Cables cross a robot's elbow in an open-sided duct, and this part closes it against paint mist while letting a fitter back in. The duct's flat rim, 6 mm wide, follows a 126 mm circle round the elbow axis and an 88 mm circle centred 36 mm ahead and 150 mm above it, joined by tangents; it has M4 threads 10 mm deep at these places behind and above the axis, in mm: (−51, −9), (26, −45), (−59, 100), (−42, 183), (6, 112) and (55, 42), the last in an 18 mm ear and the others in 16 mm bosses that stand inside the rim, level with it. A 1 mm gasket lies between, to be squeezed to 0.8 mm, the heads of a cable clamp inside reach the plane of the rim, purge air presses with about 1.4 kPa, and 300 a year are wanted for 5 to 40 °C.

The clamp's screws come level with the rim, so a flat lid would clear them only by the gasket. This one is hollow: 10 mm high outside, with a 5 mm roof, it leaves nearly 6 mm over the clamp.

It is cast in A356 over a core, which gives the hollow, the rim and the screw bosses together. Two bosses by themselves would stand clear of the rim, that at (−59, 100) by only 2 mm and that at (6, 112) by 4.5 mm. So thin a wall of core, 8 mm high with the machining stock, would break away at the first and might at the second; a web 12 mm wide and as high as the rim therefore joins each of them to it. The rim is 6 mm wide like the duct's, so that the gasket is pressed over the same land. The pressure inside lifts the lid with about 1.4 kPa × 0.026 m² = 36 N, which is nothing for six M4; they are there to squeeze the gasket evenly.

Bosses 15 mm across carry the screws through the hollow. Counterbores 5 mm deep sink the 4 mm heads and leave 5 mm of metal under them. The ear is repeated on the lid. Only the joint face and the screw holes are machined; paint covers the rest.

CAD program (build123d, mm):

```python
"""Elbow duct lid."""

import math
from dataclasses import dataclass
from functools import cache
from build123d import *

def disc(d, centre=(0, 0)):
    return [(*centre, d / 2)]


def grown(shape, by):
    return [(u, v, r + by) for u, v, r in shape]


def polar(r, angle, centre=(0, 0)):
    return centre[0] + r * math.cos(math.radians(angle)), centre[1] + r * math.sin(math.radians(angle))


ELBOW_RISE = 150
DRAFT = 1.5
STOCK = 3
OVER = 1
PITCH = {3: 0.5, 4: 0.7, 5: 0.8, 6: 1, 8: 1.25, 10: 1.5, 12: 1.75, 16: 1.5}  # M16 is fine
TAP_DRILL = {3: 2.5, 4: 3.3, 5: 4.2, 6: 5, 8: 6.8, 10: 8.5, 12: 10.2, 16: 14.5}
CLEARANCE = {3: 3.4, 4: 4.5, 5: 5.5, 6: 6.6, 8: 9, 10: 11, 16: 18.5}
COUNTERBORE = {3: 6, 4: 8, 5: 10, 6: 11, 8: 15, 10: 18, 16: 30}
SUNK_HEAD = 2.24  # ISO 10642, times the thread
DUCT_WALL = 6
DUCT_LID = 10
CROSS_AT = (-36, ELBOW_RISE)
ELBOW_DUCT = [(0, 0, 63), (*CROSS_AT, 44)]
ELBOW_EAR = (55, 42)
ELBOW_BOLTS = [*(polar(52, a) for a in (190, 300)), (-59, 100), polar(34, 100, CROSS_AT), (6, 112), ELBOW_EAR]
ELBOW_LID_WEBS = [[(*ELBOW_BOLTS[2], 6), (-75, 98, 6)], [(*ELBOW_BOLTS[4], 6), (23, 118, 6)]]  # from two bosses into the rim: the slots there, 2 and 4.5 wide, are too thin for the core
AXES = {"X": Vector(1, 0, 0), "Y": Vector(0, 1, 0), "Z": Vector(0, 0, 1)}


def spot(axis, at, u=0, v=0):
    """The point at a place along an axis; u and v are the other two coordinates, in the order x, y, z."""
    return Vector(*{"X": (at, u, v), "Y": (u, at, v), "Z": (u, v, at)}[axis])


def across(axis, at):
    return {"X": Plane.YZ.offset(at), "Y": Plane.XZ.offset(-at), "Z": Plane.XY.offset(at)}[axis]


def corners(shape):
    """For each circle of an outline: where its arc begins, its middle and its end."""
    normals = [math.atan2(v1 - v0, u1 - u0) - math.acos((r0 - r1) / math.hypot(u1 - u0, v1 - v0))
               for (u0, v0, r0), (u1, v1, r1) in zip(shape, [*shape[1:], shape[0]])]
    arcs = []
    for k, (u, v, r) in enumerate(shape):
        start, end = normals[k - 1], normals[k]
        sweep = (end - start) % math.tau if r > 0 else -((start - end) % math.tau)
        arcs.append([polar(r, math.degrees(start + sweep * share), (u, v)) for share in (0, 0.5, 1)])
    return arcs


def outline(shape):
    with BuildSketch() as sketch:
        if len(shape) == 1:
            with Locations(shape[0][:2]):
                Circle(shape[0][2])
        else:
            arcs = corners(shape)
            with BuildLine():
                for arc, following in zip(arcs, [*arcs[1:], arcs[0]]):
                    ThreePointArc(*arc)
                    Line(arc[2], following[0])
            make_face()
    return sketch.sketch


def polygon(points):
    """A face through points (u, v); a third number rounds that corner."""
    with BuildSketch() as sketch:
        with BuildLine():
            Polyline([p[:2] for p in points], close=True)
        make_face()
        for u, v, radius in (p for p in points if len(p) == 3):
            fillet(sketch.vertices().sort_by_distance((u, v, 0))[0], radius)
    return sketch.sketch


def prism(axis, shape, start, end, taper=0, edge=0):
    """An outline extruded from start to end, with draft and a rounded far edge."""
    way = AXES[axis] * math.copysign(1, end - start)
    with BuildPart() as part:
        extrude(across(axis, start) * (outline(shape) if isinstance(shape, list) else shape), abs(end - start), dir=way)
        if taper:
            draft([f for f in part.faces() if abs(f.normal_at().dot(way)) < 0.5], Plane(spot(axis, start), z_dir=way), taper)
        if edge:
            fillet(part.faces().sort_by(Axis((0, 0, 0), way))[-1].edges(), edge)
    return part.part


def turned(axis, profile, centre=(0, 0)):
    """A profile of points (radius, place along the axis) revolved about that axis."""
    origin, radial = spot(axis, 0, *centre), spot(axis, 0, 1, 0)
    with BuildPart() as part:
        revolve(Plane(origin, x_dir=radial, z_dir=radial.cross(AXES[axis])) * polygon(profile), Axis(origin, AXES[axis]))
    return part.part


def stepped(start, *steps):
    """Profile points of diameters in a row; each step is (diameter, where it ends)."""
    ends = [start, *(end for _, end in steps)]
    return [(d / 2, z) for (d, end), begin in zip(steps, ends) for z in (begin, end)]


def cut(*solids):
    add(list(solids), mode=Mode.SUBTRACT)


@dataclass(frozen=True)
class Feature:
    """A machined feature: the way that its face looks ("+X"), and where that face lies."""
    way: str
    at: float

    @property
    def axis(self):
        return self.way[1]

    @property
    def sign(self):
        return 1 if self.way[0] == "+" else -1

    def down(self, depth):
        return self.at - self.sign * depth

    def place(self, point, depth=0):
        return Location(Plane(spot(self.axis, self.down(depth), *point), z_dir=AXES[self.axis] * self.sign))


@dataclass(frozen=True)
class Facing(Feature):
    """An open face: all stock above it goes."""
    shape: list
    stock: float = 4 * STOCK

    def cutters(self):
        return [prism(self.axis, self.shape, self.at, self.down(-self.stock))]


@dataclass(frozen=True)
class Holes(Feature):
    """A pattern of holes. kind: "clear" for a screw of that size, "tap", "ream" or "drill"; sunk: depth of a counterbore; cone: countersunk; mouth: a chamfer."""
    points: list
    size: float
    depth: float
    kind: str = "clear"
    blind: bool = False
    sunk: float = 0
    cone: bool = False
    mouth: float = 0

    @property
    def d(self):
        return CLEARANCE[self.size] if self.kind == "clear" else self.size

    @property
    def drilled(self):
        """How deep the drill's full diameter goes."""
        return self.depth + (3 * PITCH[self.size] if self.kind == "tap" else 1 if self.kind == "ream" else 0) if self.blind else self.depth + OVER

    def cutters(self):
        steps = [(COUNTERBORE[self.size], -self.sunk)] if self.sunk else []
        if self.blind and self.kind == "tap":
            steps += [(self.d, -self.depth), (TAP_DRILL[self.size], -self.drilled)]
        else:
            steps += [(self.d, -self.drilled)]
        profile = stepped(0, *steps)
        if self.cone:
            head = SUNK_HEAD * self.size / 2
            profile[:1] = [(head, 0), (self.d / 2, self.d / 2 - head)]
        if self.mouth:
            profile[:1] = [*stepped(STOCK, (self.d + 2 * self.mouth, 0)), (self.d / 2, -self.mouth)]
        hole = turned("Z", [(0, profile[0][1]), *profile, (0, -self.drilled)])
        return [self.place(point) * hole for point in self.points]

    def threads(self):
        return [{"male": False, "d": self.size, "pitch": PITCH[self.size], "from": list(spot(self.axis, self.at, *p)), "to": list(spot(self.axis, self.down(self.depth), *p))} for p in self.points]


def machine(*setups):
    """Cuts the features of each set-up out of the piece that is being built."""
    for features in setups:
        for feature in features:
            cut(*feature.cutters())


def posts(axis, points, d, start, end):
    """Drafted bosses, d across at start and thicker toward end."""
    return [prism(axis, disc(d, point), start, end, -DRAFT) for point in points]


def duct_lid_skin(shape, ear):
    with BuildPart() as skin:
        add(prism("X", shape, STOCK, -DUCT_LID, DRAFT, 6))
        add(prism("X", disc(18, ear), STOCK, 1 - DUCT_LID, DRAFT, 3))
    return skin.part


def duct_lid_casting(shape, ear, bolts, webs=()):
    with BuildPart() as room:
        add(prism("X", grown(shape, -DUCT_WALL), STOCK, -DUCT_LID + 5, DRAFT, 2))
        cut(*posts("X", bolts, 15, STOCK, -DUCT_LID), *(prism("X", web, STOCK, -DUCT_LID, -DRAFT) for web in webs))
    with BuildPart() as casting:
        add(duct_lid_skin(shape, ear))
        cut(room.part)
    return casting.part


def duct_lid_features(shape, bolts):
    return [Facing("+X", 0, grown(shape[:2], 40))], [Holes("-X", -DUCT_LID, bolts, 4, DUCT_LID, sunk=5)]


ELBOW_LID_FACE, ELBOW_LID_HOLES = duct_lid_features(ELBOW_DUCT, ELBOW_BOLTS)


@cache
def elbow_lid_casting():
    return duct_lid_casting(ELBOW_DUCT, ELBOW_EAR, ELBOW_BOLTS, ELBOW_LID_WEBS)


with BuildPart() as lid:
    add(elbow_lid_casting())
    machine(ELBOW_LID_FACE, ELBOW_LID_HOLES)

result = lid.part
```
